- Foot of a toy space station's leg; four per toy, 800,000 a year.
- Datum: this part's top face, z = 0; x outward along the leg.
- Leg: its shoulder rests on the top face from x 3.2 to 10. Below that a tenon, 4.6 (x 3.8 to 8.4) by 4.2 wide, reaches to z -5.0.
- Above the rest of the top face, a frame passes 0.6 mm higher, inward of x 2.3.
- Table: 18 mm below the top face. The toy turns on a dome, so the foot must stay at least 8 mm clear of the table.
- If the toy is knocked over, one foot may land with its whole weight, 1.1 N.
- Pushed on and pulled off by a child, 25 to 45 N; no sharp points.
- Should look like a spacecraft's landing foot.

With 18 mm to the table and 8 to keep free, the foot may be 10 mm high. I make it 7.5, which leaves 10.5 clear. It is moulded in ABS, which takes knocks and repeated pushing on.

The tenon slides into a matching hole until four crush ribs grip 2 mm of it, just above the 0.3 mm bevel at its tip. The hole goes right through, so its core is simple and nothing stops the leg's shoulder from seating on the top face.

A solid block 17.4 x 11.2 mm would sink as it cools. I split it into two cheeks with a 4.4 mm gap between them, joined round the tenon and by a 1.3 mm roof at the heel. Pockets 1.2 mm deep thin the cheeks further and look like panelling. The underside slopes up to heel and toe from a flat sole 8 mm long, so a tipping toy lands on the sole's blunt edge and not on the toes. Each toe has a small socket, and one side has a lug. The sockets and pockets take three slides in the tool.

The model, in CadQuery:

```python
"""Foot. Two cheeks with a keel, bridged round the strut's tenon."""

import math
import cadquery as cq

WALL = 1.3
DRAFT = 1
CRUSH, SLIP = 0.08, 0.1  # the tenon is tight on the crush ribs, and clear elsewhere
CRUSH_RIB_D, CRUSH_LENGTH = 0.8, 2  # each push fit goes home with 25 to 45 N
LEAD_IN = 0.3
STRUT_T = 4.2
STRUT_TENON = (3.8, 8.4, -8.6)  # x0, x1, end
FOOT_DROP, FOOT_W, FOOT_H, FOOT_SPAN, FOOT_GAP = 3.6, 11.2, 7.5, (-6, 11.4), 4.4
FOOT_NOSE_H, FOOT_SOLE, FOOT_HOLE = 3.8, (-3, 5), (1.6, 1.8, 2.5)  # the hole's width, height, depth
FOOT_POCKETS, FOOT_POCKET = [(-2.5, 3.8), (5, 7.4)], (-4.2, -1.2, 1.2)  # in both cheeks: spans; bottom, top, depth
FOOT_LUG, FOOT_LUG_H = (8.2, 11.2, 5, 8.8), 3


def prism(x0, x1, y0, y1, start, end, taper=DRAFT, plane="XY"):
    """A rectangle drawn out from one level to another, narrowing by the draft."""
    if taper < 0:  # it widens, so it is drawn back from its wide end
        grow = abs(end - start) * math.tan(math.radians(-taper))
        return prism(x0 - grow, x1 + grow, y0 - grow, y1 + grow, end, start, -taper, plane)
    return (
        cq.Workplane(plane)
        .workplane(offset=start)
        .center((x0 + x1) / 2, (y0 + y1) / 2)
        .rect(x1 - x0, y1 - y0)
        .extrude(end - start, taper=taper)
    )


def mortise(x, length, width, tip, floor, size=LEAD_IN):
    """Sliding room for a square tenon, with a lead-in. A rib on each wall grips the last of the tenon, which ends at tip."""

    def section(more):
        return x - (length + more) / 2, x + (length + more) / 2, -(width + more) / 2, (width + more) / 2

    start = tip + CRUSH_LENGTH + LEAD_IN
    out = (CRUSH_RIB_D - CRUSH) / 2
    ribs = (
        cq.Workplane("XY", origin=(x, 0, start))
        .pushPoints([(length / 2 + out, 0), (0, width / 2 + out), (-length / 2 - out, 0), (0, -width / 2 - out)])
        .circle(CRUSH_RIB_D / 2)
        .extrude(floor - start)
    )
    return (
        prism(*section(SLIP), floor, 0, -DRAFT / 2)
        .union(prism(*section(SLIP + 2 * size), 0, -(size + SLIP), 45))
        .cut(ribs)
    )


heel, nose = FOOT_SPAN
keel = [(heel, 0), (heel, -FOOT_NOSE_H), (FOOT_SOLE[0], -FOOT_H), (FOOT_SOLE[1], -FOOT_H), (nose, -FOOT_NOSE_H), (nose, 0)]
x0, x1, end = STRUT_TENON

foot = (
    prism(heel, nose, -FOOT_W / 2, FOOT_W / 2, 0, -FOOT_H)
    .intersect(cq.Workplane("XZ").polyline(keel).close().extrude(FOOT_W, both=True))
    .cut(mortise((x0 + x1) / 2, x1 - x0, STRUT_T, end + FOOT_DROP, -FOOT_H))
    .cut(prism(heel + WALL, x0 - WALL, -FOOT_GAP / 2, FOOT_GAP / 2, -FOOT_H, -WALL))
    .cut(prism(x1 + WALL, 2 * nose, -FOOT_GAP / 2, FOOT_GAP / 2, 0, -FOOT_H, -DRAFT))
    .union(prism(*FOOT_LUG, 0, -FOOT_LUG_H))
)

width, height, hole_depth = FOOT_HOLE
bottom, top, depth = FOOT_POCKET
for way in (1, -1):
    y, z = way * (FOOT_W + FOOT_GAP) / 4, -FOOT_NOSE_H / 2
    foot = foot.cut(
        prism(y - width / 2, y + width / 2, z - height / 2, z + height / 2, nose - hole_depth, nose, 0, "YZ")
    )
    for span in FOOT_POCKETS:
        foot = foot.cut(prism(*span, bottom, top, way * FOOT_W / 2, way * (FOOT_W / 2 - depth), plane="XZ"))

result = foot
```
